- Holds the fixed axle of a sprung drive wheel on a floor sweeper and rides up and down with it.
- Datum: the axle's centre, in the plane of the frame wall's inner face; "out" is toward the wheel.
- Axle: 17 mm, hollow, from 6 mm out onward. A flat on its underside, 7 mm from centre, runs from 9 to 21 mm out. A 7 mm cable leaves its inboard end.
- Two upright 12 mm rods, 24 mm either side of the axle and 15.5 mm out, end in 10 mm spigots 35.5 mm long, tapped M6 from below. Springs of 17 mm outside diameter stand round them.
- Wheel: inner face 25 mm out.
- Wall: 6 mm thick, lower edge 31 mm above the datum. The block must stop there after rising 15 mm.
- Load: 320 N upward, 49 mm out; 18 N m about the axle.
- 800 a year.

The axle's bore must stay square to the rods' seats under a load that hangs outside the rods, 320 N × 33 mm = 10.6 N m. One solid block does that best: aluminium 6061-T6, milled from bar, with the rod seats reamed.

It measures 68 × 36 × 24 mm. The length and depth give both springs a full seat on the top face, and leave 1 mm to the wheel. The top is 16 mm above the axle, so it meets the wall's edge after exactly 15 mm. The inboard 6 mm of the block lie under the wall for that purpose.

The axle's bore runs right through and lets the cable out. An M8 set screw from below presses on the flat and takes the motor's reaction.

The rod seats also go through. Each spigot ends 0.5 mm short of the underside, so an M6 screw and washer pull the rod's shoulder tight. Paint is masked from the fits.

The part in build123d (millimetres):

```python
"""Axle block."""

import functools
from build123d import *

AXLE_D = 17
BLOCK_L, BLOCK_Z, BLOCK_T = 68, (-20, 16), 24
STRUT_X = 24
STRUT_Y = 180.5
STRUT_SPIGOT = 10
WALL_Y = 165
CUT = Mode.SUBTRACT


def grid(xs, ys):
    return [(x, y) for x in xs for y in ys]


def both(value, middle=0):
    return middle - value, middle + value


def slab(plane, length, width, height, at=((0, 0),), r=0, mode=Mode.ADD, draft=0):
    """Rectangles about the given middles, extruded from the plane."""
    with BuildSketch(plane) as sketch:
        with Locations(*at):
            if 2 * r >= min(length, width):
                SlotOverall(max(length, width), min(length, width), rotation=90 * (width > length))
            elif r:
                RectangleRounded(length, width, r)
            else:
                Rectangle(length, width)
    extrude(sketch.sketch, amount=height, dir=plane.z_dir, taper=draft, mode=mode)


def boss(plane, d, height, at=((0, 0),), mode=Mode.ADD):
    with BuildSketch(plane) as sketch:
        with Locations(*at):
            Circle(d / 2)
    extrude(sketch.sketch, amount=height, dir=plane.z_dir, mode=mode)


def holes(plane, d, depth, at=((0, 0),)):
    boss(plane, d, depth, at, CUT)


STRUTS = grid(both(STRUT_X), (STRUT_Y,))


@functools.cache
def make_axle_block():
    """About the axle, z outward from the wall's inner face."""
    with BuildPart() as clamp:
        slab(Plane.XY, BLOCK_L, BLOCK_Z[1] - BLOCK_Z[0], BLOCK_T, [(0, sum(BLOCK_Z) / 2)], r=1.5)
        with Locations((0, 0, BLOCK_T)):
            CounterSinkHole(AXLE_D / 2, AXLE_D / 2 + 0.5, counter_sink_angle=90)
        holes(Plane.XZ, 8, -BLOCK_Z[0], [(0, STRUT_Y - WALL_Y)])
        with Locations(Plane.XZ.offset(-BLOCK_Z[1]) * Rot(0, 180, 0)):
            with Locations(*[(x, y - WALL_Y) for x, y in STRUTS]):
                CounterSinkHole(STRUT_SPIGOT / 2, STRUT_SPIGOT / 2 + 0.3, counter_sink_angle=90)
    return clamp.part


result = make_axle_block()
```
